Both side panels of the robot need a pocket for controls that people must reach with gloves on, but that walls and branches must not knock.

Each pocket holds two units side by side. One is an emergency stop button, 40 mm in diameter and 32 mm tall. The other is a 66 mm square unit, 38 mm tall with its knob. Both fit through the pocket's floor by M22 stems that reach 34 mm back from its front face.

The panel is upright, 2 mm steel sheet, and has a flat area of 300 × 200 mm for your opening. Behind it, a tank wall stands 80 mm from the panel's inner face. The pocket becomes a permanent part of the panel and is painted with it. Rain and hose water must not collect in it. Build 80 a year.

Depth is the tight dimension. The floor lies 41 mm behind the panel's inner face, or 43 mm below the outside. The 38 mm knob stays 5 mm inside the surface, and the stems end 5 mm short of the tank.

The pocket is a tray of 2 mm DC01, laser-cut and folded in one piece, so it needs no press tool. Its corners are open by a small gap, and are welded together with the rim.

The rim is 190 × 132 mm, the floor 180 × 96 mm. The floor sits 8 mm above the rim's middle. That makes the lower wall slope outward by 26 mm over its depth, and water runs out.

Two 22.5 mm holes take the stems. They are 76 mm apart, which leaves 23 mm between the square unit and the stop button, so a gloved hand can strike the button alone.

The model, in CadQuery:

```python
"""Recess."""

from math import atan2, degrees, hypot, tan
import cadquery as cq

SKIN = 2
RECESS = (190, 132)
RECESS_DEPTH = 42
RECESS_HOLES = (-28, 48)
BEND_R = SKIN
GAP = 0.4
RISE = RECESS_DEPTH - 1
UP = cq.Vector(0, 0, 1)


def pairs(ring):
    return zip(ring, [*ring[1:], ring[0]])


def oblong(length, width, z=0.0, x=0.0, y=0.0):
    return [cq.Vector(x + a * length / 2, y + b * width / 2, z) for a, b in ((-1, -1), (1, -1), (1, 1), (-1, 1))]


def make_recess():
    """The pocket for the stop button and the square unit; its rim is at z = -1, on the panel's inner face. z points out of the panel, and y up."""
    floor = oblong(RECESS[0] - 10, RECESS[1] - 36, -RECESS_DEPTH, y=8)
    rim = oblong(*RECESS, -1)

    # Each wall's edge, outward direction, outward run and bend angle
    sides = []
    for (a, b), (c, d) in zip(pairs(floor), pairs(rim)):
        along = (b - a).normalized()
        out = along.cross(UP)
        run = (c - a).dot(out)
        sides.append((a, b, c, d, along, out, run, atan2(RISE, run)))
    setbacks = [BEND_R * tan(side[-1] / 2) for side in sides]

    # Flat floor between the bends, with its two holes
    south, east, north, west = setbacks
    x0, x1 = floor[0].x + west, floor[2].x - east
    y0, y1 = floor[0].y + south, floor[2].y - north
    pocket = (
        cq.Workplane("XY", origin=(0, 0, -RECESS_DEPTH))
        .polyline([(x0, y0), (x1, y0), (x1, y1), (x0, y1)])
        .close()
        .extrude(-SKIN)
        .pushPoints([(x, 8) for x in RECESS_HOLES])
        .circle(22.5 / 2)
        .cutThruAll()
    )

    # A bend and a sloping wall on each side, with open corners
    for k, (a, b, c, d, along, out, run, angle) in enumerate(sides):
        length = (b - a).Length
        setback = setbacks[k]
        start, end = setbacks[k - 1], length - setbacks[(k + 1) % 4]
        bend = (
            cq.Workplane(cq.Plane(origin=a - out * setback, xDir=along, normal=out))
            .polyline([(start, 0), (end, 0), (end, -SKIN), (start, -SKIN)])
            .close()
            .revolve(degrees(angle), (1, BEND_R), (0, BEND_R))
        )

        slant = hypot(run, RISE)
        left, right = (c - a).dot(along), (d - a).dot(along)
        part = setback / slant
        wall = (
            cq.Workplane(cq.Plane(origin=a, xDir=along, normal=along.cross(out * run + UP * RISE)))
            .polyline([
                (GAP + left * part, setback),
                (length - GAP + (right - length) * part, setback),
                (right - GAP, slant),
                (left + GAP, slant),
            ])
            .close()
            .extrude(SKIN)
        )
        pocket = pocket.union(bend, tol=1e-4).union(wall, tol=1e-4)
    return pocket


result = make_recess()
```
